- Brings the light of a small status lamp to the front of a hand controller on a camera robot arm.
- Measured from the inner face of the front wall, outward positive: the wall is 2 mm thick, with a 2.5 mm hole.
- The lamp sits on a circuit board whose surface is 5.4 mm behind that face; leave at least 1 mm over the board for the lamp.
- It is put in from inside the box before the board, and must not be pushed out through the front.
- Indoor use, no load beyond a fingertip.
- 300 a year.

The light has to cross 5.4 mm of air and a 2 mm wall without spreading into the box. A short resin rod does that, and printing it avoids a mould for a piece this small.

The front part is 2.3 mm across, which leaves 0.1 mm all round in the hole. It ends 0.3 mm proud of the wall, with a 0.3 mm chamfer, so the lamp can be seen from the side as well.

Behind the wall the rod widens to 4 mm. This shoulder stops it from going through the hole and gives a ring 0.75 mm wide to bond against the wall. The wide part is 4 mm long, which brings its end to 1.4 mm from the board: close to the lamp, but clear of it.

The model, in CadQuery:

```python
"""Lamp pipe."""

import cadquery as cq

BOX_WALL = 2
LAMP_D = 2.5

pipe = (
    cq.Workplane("XY")
    .circle((LAMP_D + 1.5) / 2)
    .extrude(-4)
    .faces(">Z")
    .workplane()
    .circle((LAMP_D - 0.2) / 2)
    .extrude(BOX_WALL + 0.3)
    .faces(">Z")
    .edges()
    .chamfer(0.3)
)

result = pipe
```
